- A gripper's plastic cover is held by two screws in full view. This part hides them and gives the hand a non-slip place to hold.
- It lies on a panel sunk 0.8 mm into the cover. The panel is bowed outward along its length, radius 605 mm.
- From the panel's upper edge and its middle: the screw wells are 6.4 mm wide, 5 mm below the edge and 40 mm to each side.
- Along that edge the panel is straight for 153 mm; it is 41 mm high. In the middle of the edge an opening in the cover, 36 mm wide, cuts 0.6 mm into the panel.
- It must come off to reach the screws, and go back on.
- Pulled and rubbed by hand; dry rooms.
- Two per gripper, 4,000 a year.

The part is a grip and a lid at once, so it should be soft: TPU, moulded.

I make it 140 x 10 mm with 2 mm corners. Lying from 1 to 11 mm below the panel's edge, it covers both wells with 0.8 mm to spare at the narrowest place and leaves 6 mm free at each end of the straight edge. It clears the opening by 0.4 mm.

It is 1.2 mm thick. In a panel 0.8 mm deep it stands 0.4 mm proud, enough to feel. Its upper edge, 1 mm from the panel's, is sheltered from a rubbing hand, except along the 36 mm where the opening cuts the panel's edge away. Its ends and its lower edge are not: panel lies open beside them, 30 mm of it below the strip, and a finger there meets the full 1.2 mm. So the strip must be stuck down right to its edges.

Its back is moulded to the panel's bow, and the mould parts on that face. A flat strip would stay down too: bending soft TPU (30 MPa) this thin to so slight a bow takes under 0.1 N mm. But the strip is moulded anyway, and the bow adds little to the mould. Double-sided tape 0.1 mm thick holds it, and lifts it by as much. It can be peeled off to reach the screws, and goes back on with fresh tape.

CAD program (FreeCAD, mm):

```python
"""Hand strip. A rubber grip strip, which hides the cover screws.

x points out of the cover and z points down: the panel's upper edge lies at z = 16, its middle at y = 0.
"""

import FreeCAD as App
import Part
from FreeCAD import Vector

HAND_BOTTOM = 68
HAND_HALF_DEPTHS = (30, 21)
STRIP_LENGTH, STRIP_W, STRIP_Z, PANEL_DEPTH = 140, 10, 22, 0.8


def hand_face(inset):
    """All that lies behind the hand's bowed front."""
    middle, end = (depth - inset for depth in HAND_HALF_DEPTHS)
    front = Part.Arc(Vector(end, -104, 0), Vector(middle, 0, 0), Vector(end, 104, 0)).toShape()
    back = Part.makePolygon([Vector(end, 104, 0), Vector(-5, 104, 0), Vector(-5, -104, 0), Vector(end, -104, 0)])
    profile = Part.Face(Part.Wire([front] + back.Edges))
    return profile.extrude(Vector(0, 0, HAND_BOTTOM + 5))


strip = Part.makeBox(40, STRIP_LENGTH, STRIP_W, Vector(0, -STRIP_LENGTH / 2, STRIP_Z - STRIP_W / 2))
strip = strip.makeFillet(2, [e for e in strip.Edges if e.BoundBox.XLength > 39])
strip = strip.common(hand_face(PANEL_DEPTH - 1.2))
strip = strip.cut(hand_face(PANEL_DEPTH))

result = strip
Part.show(result)
```
